- What it is: the underside of the detachable outer wing on an observation drone, left side.
- Measure from the leading edge at the inboard end, x outboard and y aft, in mm.
- Plan: y 0 to 211 at x = 0; y 29 to 171 at x = 589. Depth below the chord plane: 4.5% of chord.
- An upper skin, 11.5% of chord high, meets it in the chord plane and is bonded to it.
- Ribs to bond to: x = 0 and x = 293, each 3 thick.
- The spar ends at x = 303. Beyond that the two skins carry the wing.
- A tip cap's spigot enters the last 15. Its screws come from above.
- Worst gust: 47 N of lift beyond the spar's end, centred 165 further out.
- Sun, frost, stubble on landing. 300 a year.

Beyond the spar the closed pair of skins is the structure. The gust bends it with 47 N × 0.165 m = 7.8 N·m. At the spar's end the section averages 19 mm deep, with about 170 mm² in each 1 mm skin, so the stress averages 7,800 / 19 / 170 = 2.4 MPa. It peaks at the upper skin's crown, 16 mm from the neutral axis: with a second moment of about 36,400 mm⁴, that is 7,800 × 16 / 36,400 = 3.4 MPa. Polycarbonate yields near 60 MPa, so there is no outer spar or third rib. Thin skins can buckle well below yield, which a load test must rule out.

PC sheet is formed in a female mould, which puts the accurate face outside. The piece is a shallow tray, 9.5 mm deep at the inner end and 6.4 mm at the outer, so it releases easily. It also shrugs off stubble that would chip a thin laminate. Bare polycarbonate turns brittle in the sun, so the outside is painted grey, with a paint that doesn't attack it.

There are no holes or cut-outs, as the tip's screws are above. The edges stop 0.09 mm short of the chord plane to leave half the glue line. The skin runs the full 589 mm and laps over the tip's spigot.

The part in CadQuery (millimetres):

```python
"""Left extension lower skin. The brief's datum is at x = 1457, y = 805 here; z is up from the chord plane."""

import math
import cadquery as cq

SKIN_BOND = 0.18
BUTT = SKIN_BOND / 2  # each of two skins that meet edge to edge ends short of their parting plane
JOINT_X = 1457
TIP_X = 2046
WING = [(JOINT_X, 805, 1016), (TIP_X, 834, 976)]
LOWER = -0.045
SKIN = 1
FAR = 2500


def aerofoil(lead, trail, height, inset=0):
    """One surface of a NACA four-digit section, as points from the leading edge aft."""
    def outer(u):
        s = u * u
        return cq.Vector(lead + s * (trail - lead), 10 * abs(height) * (0.2969 * u - 0.126 * s - 0.3516 * s ** 2 + 0.2843 * s ** 3 - 0.1036 * s ** 4))

    def inner(u):
        along = (outer(u + 1e-5) - outer(u - 1e-5)).normalized()
        return outer(u) + cq.Vector(along.y, -along.x) * inset

    ends = []
    for out in (0, 1):
        within = 0.55
        for _ in range(30):
            u = (within + out) / 2
            within, out = (u, out) if inner(u).y > 0 else (within, u)
        ends.append(out)
    points = [inner(ends[0] + (ends[1] - ends[0]) * k / 12) for k in range(13)]
    return [(p.x, math.copysign(p.y, height) * (0 < k < 12)) for k, p in enumerate(points)]


def half_section(x, *sizes):
    points = [cq.Vector(x, y, z) for y, z in aerofoil(*sizes)]
    edge = cq.Edge.makeSpline(points, parameters=list(range(len(points))))
    return cq.Wire.assembleEdges([edge, cq.Edge.makeLine(points[-1], points[0])])


def between(a, b, at):
    return [u + (v - u) * (at - a[0]) / (b[0] - a[0]) for u, v in zip(a[1:], b[1:])]


def wing_sizes(x, surface):
    lead, trail = between(*WING, x)
    return lead, trail, surface * (trail - lead)


def wing(surface, inset=0):
    sections = [half_section(x, *wing_sizes(x, surface), inset) for x in (JOINT_X - 20, TIP_X + 20)]
    return cq.Workplane(obj=cq.Solid.makeLoft(sections, True))


outer = wing(LOWER)
inner = wing(LOWER, SKIN)
keep = cq.Workplane(origin=(JOINT_X, -FAR, -FAR)).box(TIP_X - JOINT_X, 2 * FAR, FAR - BUTT, centered=False)

result = outer.intersect(keep).cut(inner)
```
